A router's gantry rolls 400 mm back and forth on two parallel guides; please design the guide. It hangs between two end plates whose inner faces are 500 mm apart. Each plate has a blind seat, 16.02 mm across and 3 mm deep, with 12 mm of metal behind it and a 9 mm hole for an M8 screw. A 2 mm lock washer goes under the screw's head. Two closed linear ball bushings of 16 mm bore run on each guide, their centres 61 mm apart, so nothing can support it between the plates.

With the carriage at one side, one guide carries up to 140 N at mid-span, cutting included. Wood dust and metal chips fall on it. Yearly need: 6,000.

Ball bushings need a hard, round, smooth track, so this is bought 16 mm hardened and chromed shafting. The chrome also resists rust in a dusty room. Cut and faced to 506 mm, it fills both 3 mm seats and sets the plates 500 mm apart.

Each end has an M8 thread 16 mm deep in the softer core. An M8 x 25 screw passes 2 mm of washer and 12 mm of plate, which leaves 11 mm in the thread. A 0.5 mm chamfer leads the rod into the bushings and seats.

The bore fixes the diameter, and so the stiffness. With free ends, 140 N at mid-span bends it 140 x 500³ / (48 x 210,000 x 3,217) = 0.54 mm. Ends clamped hard by the screws would bring this to about a quarter. That sag is the price of a guide held only at its ends.

The model, in OpenSCAD:

```openscad
// Y rod.

$fn = 96;

MEMBER_T = 15;
BED_L = 530;
BUSHING = [16, 28, 37];
ROD_SEAT = 3;
Y_ROD_L = BED_L - 2 * MEMBER_T + 2 * ROD_SEAT;
ROD_THREAD = [8, 16];  // size and depth
PITCH = 1.25;
ROD_CHAMFER = 0.5;

d = BUSHING[0];
length = Y_ROD_L;
eps = 0.01;

module rod() {
    cylinder(d = d - 2 * ROD_CHAMFER, h = length, center = true);
    cylinder(d = d, h = length - 2 * ROD_CHAMFER, center = true);
}

// A blind hole down from the origin.
module hole(d, depth) {
    translate([0, 0, -depth]) cylinder(d = d, h = depth + eps);
}

module tapped_hole(d, depth) {
    hole(d, depth);
    // Size and depth of the tap drill.
    hole(d - PITCH, depth + 3 * PITCH);
}

difference() {
    hull() rod();
    // end thread
    for (s = [0, 1])
        mirror([0, 0, s])
            translate([0, 0, length / 2])
                tapped_hole(ROD_THREAD[0], ROD_THREAD[1]);
}
```
